A kicking solenoid needs a former that carries its winding and guides its plunger.

Two square metal mounts hold it, with inner faces 118 mm apart. Each has a 34 mm bore, 12 deep, on the coil's axis. The plunger is a rod of 24.6 mm that slides through with 80 mm stroke at up to 4.6 m/s, and has no other bearing. No lubricant, as dust would stick to it.

The winding is 1,800 turns of 1 mm enamelled wire, up to 66 mm across, and works at 380 V. A clear tube, 72 mm inside and 117 long, must sit centred round it and shut it in. A fuse on the winding opens at 84 degrees C. Keep the wire close to the rod: every millimetre between them costs force. We build six a year.

This piece is both bearing and insulator. Acetal does both: it slides dry on steel and doesn't conduct. Six a year are turned from bar in one chucking, so that bore, winding space and spigots run true to each other.

The bore is 25 mm, 0.2 mm clear all round the rod. The tube under the winding is 30 mm outside, a wall of 2.5 mm, which keeps the wire close to the iron.

Flanges 4 mm thick fill the 118 mm between the mounts at their outer faces and leave 110 mm for wire. With 18 mm of depth that is 1,980 mm², or 1.1 mm² for each turn. The flanges are 71.6 mm across, so the clear tube slips over them with 0.2 mm all round and stays centred.

At each end a spigot of 33.94 mm enters the mount's bore by 4 mm. It locates the bobbin, and the mounts trap it without screws.

CAD program (OpenSCAD, mm):

```openscad
// Bobbin.

$fn = 96;

MOUNT_T = 12;
MOUNT_BORE = 34;
MOUNT_X = [-12, 118];
BOBBIN_BORE = 25;
BOBBIN_TUBE = 30;
BOBBIN_FLANGE_D = 71.6;
BOBBIN_FLANGE_T = 4;
BOBBIN_PLAY = 0.06;
SPIGOT_L = 4;
BOBBIN_X = MOUNT_X[0] + MOUNT_T - SPIGOT_L;
BOBBIN_L = MOUNT_X[1] + SPIGOT_L - BOBBIN_X;
COIL_START = SPIGOT_L + BOBBIN_FLANGE_T;

spigot = (MOUNT_BORE - BOBBIN_PLAY) / 2;
end = [
    [BOBBIN_BORE / 2, 0],
    [spigot, 0],
    [spigot, SPIGOT_L],
    [BOBBIN_FLANGE_D / 2, SPIGOT_L],
    [BOBBIN_FLANGE_D / 2, COIL_START],
    [BOBBIN_TUBE / 2, COIL_START]
];

// A sketch of radius and height, to be revolved about Z.
module half_section() {
    polygon(concat(
        end,
        [for (i = [len(end) - 1 : -1 : 0]) [end[i][0], BOBBIN_L - end[i][1]]]
    ));
}

module bobbin() {
    rotate_extrude() half_section();
}

bobbin();
```
